The moving ring of a test platform is a closed box welded from sheet. Between two of its three corners, the outside is round. Design that round side; 40 are needed a year.

Datum: ring axis, heights from the box's underside.
- Top sheet and bottom panels, each 5 mm thick, end at 866.9 mm radius. The top sheet's upper face is at 84 mm, the panels' lower face at 0.
- The corner walls meet it 37.3° to either side of its middle.
- Five upright ribs reach it from inside, also ending at 866.9 mm.
- All joints are welded from outside where they can be reached.
- Load: this stretch of ring carries a third of 1,000 kg at 1.5 g, shared with the inner wall.
- Nothing may reach beyond 890 mm radius.

The wall closes the box and carries shear. Half of the stretch's 4.9 kN goes to each end, shared by two walls: 1.2 kN over 84 × 5 mm is about 3 MPa. Strength therefore asks for very little, and 5 mm S235 matches the sheets it is welded to.

It is a laser-cut strip, rolled to 867 mm inside and 872 mm outside radius, and spans 74.5°. That leaves a gap of 0.1 mm to the other sheets, which is drawn in when tacking.

At 84 mm high it covers the edges of top sheet and bottom panels, so both long seams lie on the outside corners, where a torch reaches them. One rolled strip also avoids upright seams along the round side.

The model, in CadQuery:

```python
"""Outer wall."""

import math
import cadquery as cq

RING_R = 872
RING_H = 84
RING_T = 5
LOBE_R, LOBE_HALF = 986, 232
FLANK_R = LOBE_HALF * math.cos(math.radians(30)) + LOBE_R / 2
ARC = math.degrees(math.acos(FLANK_R / RING_R))  # half the angle of a round wall


def polar(r, angle):
    return r * math.cos(math.radians(angle)), r * math.sin(math.radians(angle))


def ring_sector(r0, r1, half):
    """The closed outline of a ring's sector of 2 x half degrees about -y."""
    return (
        cq.Workplane("XY")
        .moveTo(*polar(r1, -90 - half))
        .threePointArc((0, -r1), polar(r1, half - 90))
        .lineTo(*polar(r0, half - 90))
        .threePointArc((0, -r0), polar(r0, -90 - half))
        .close()
    )


wall = ring_sector(RING_R - RING_T, RING_R, ARC).extrude(RING_H)

result = wall
```
